An upright post carries a hinged holder with a small suction cup on a robot's frame. Datum: the foot is z = 0 on the post's axis, and the hinge runs along y at z = 119.

- A split clamp, 9.5 mm thick with a 20 mm H7 bore, grips the post at any height and angle. The post must not drop through when the clamp is loosened.
- The holder bears on the post's head at y = −0.5. It has a 12.5 mm radius about the hinge, and its thicker part starts 13.5 mm out.
- A cap bears at y = −10.5 with a 24.5 mm flange. Its spigot, 17.94 mm in diameter and 9.5 mm long, turns in the head.
- Two screws pull cap and holder together with about 8,000 N, and this must lock the hinge.
- The cup takes 4.7 N, 74 mm from the hinge.
- 800 a year.

The cup's load bends the shank by only 4.7 × 193 / 780 = 1.2 MPa, so the clamp's bore sets the diameter. I make it 19.96 mm: it slides freely when loose, and the clamp has little to close.

The head is a ring 25 mm across with an 18 mm bore. It is 10 mm thick, 0.5 mm more than the spigot is long, so the screws squeeze the ring and not the spigot. The flange bears on about 190 mm², which makes some 42 MPa.

Below the ring a collar rises from z = 101.5 to 105.5. It is wider than the clamp's bore and stops the post from falling through, and its top clears the holder by 1 mm.

Post and head are one piece of 6061-T6, so no joint can work loose. Shank and collar are turned from square bar, whose flats already suit the ring, and the head is then milled.

CAD program (CadQuery, mm):

```python
"""Post C."""

import cadquery as cq

CLAMP_PLAY = 0.04  # off the shank that the split clamp holds
EDGE = 0.5
POST_C = dict(d=20, shank=101.5, head=25, floor=105.5, pivot=119, lug=(-10.5, -0.5))
POST_LEAD = 0.8
CENTRE_HOLE = 3  # in the post's foot
C_HEAD_D, C_HEAD_FLAT_D, C_HEAD_CONE, C_HEAD_CHAMFER = 33, 26, 2.5, 1
RING_BORE = 18


def section(points):
    """A round piece from its half section (radius, z)."""
    return cq.Workplane("XZ").polyline(points).close().revolve(360, (0, 0, 0), (0, 1, 0))


def across(y):
    """The plane at y that shows x to the right and z upward; it extrudes toward -y."""
    return cq.Workplane("XZ", origin=(0, y, 0))


def post_section(size):
    r = (size["d"] - CLAMP_PLAY) / 2
    return [(r - POST_LEAD, 0), (r, POST_LEAD), (r, size["shank"])]


def post_lug(size):
    """The head seen along its pivot."""
    half = size["head"] / 2
    return (
        across(half)
        .moveTo(-half, size["shank"])
        .lineTo(half, size["shank"])
        .lineTo(half, size["pivot"])
        .threePointArc((0, size["pivot"] + half), (-half, size["pivot"]))
        .close()
        .extrude(size["head"])
    )


def post_body(size):
    """Shank and head, with the head cut back to its lug."""
    shank = section([(0, CENTRE_HOLE / 2), (CENTRE_HOLE / 2, 0), *post_section(size), (0, size["shank"])])
    post = shank.union(post_lug(size))
    waste = cq.Workplane("XY").box(2 * size["head"], size["head"], 2 * size["head"], centered=(True, False, False))
    for y in (size["lug"][0] - size["head"], size["lug"][1]):
        post = post.cut(waste.translate((0, y, size["floor"])))
    return post


size = POST_C
foot, top, half = size["shank"], size["pivot"] + size["head"], size["head"] / 2
post = post_body(size)
post = post.cut(section([(C_HEAD_FLAT_D / 2, foot), (C_HEAD_D, foot), (C_HEAD_D, top), (C_HEAD_D / 2, top), (C_HEAD_D / 2, foot + C_HEAD_CONE)]))  # turned corners
for side in (-1, 1):
    corner = [(side * half, size["floor"]), (side * (half - C_HEAD_CHAMFER), size["floor"]), (side * half, size["floor"] - C_HEAD_CHAMFER)]
    post = post.cut(across(half).polyline(corner).close().extrude(half - size["lug"][1]))

bore = across(size["lug"][1]).center(0, size["pivot"]).circle(RING_BORE / 2).extrude(size["lug"][1] - size["lug"][0])
post = (
    post.cut(bore)
    .edges("%CIRCLE")
    .filter(lambda e: abs(e.radius() - RING_BORE / 2) < 1e-4)
    .chamfer(EDGE)
)

result = post
```
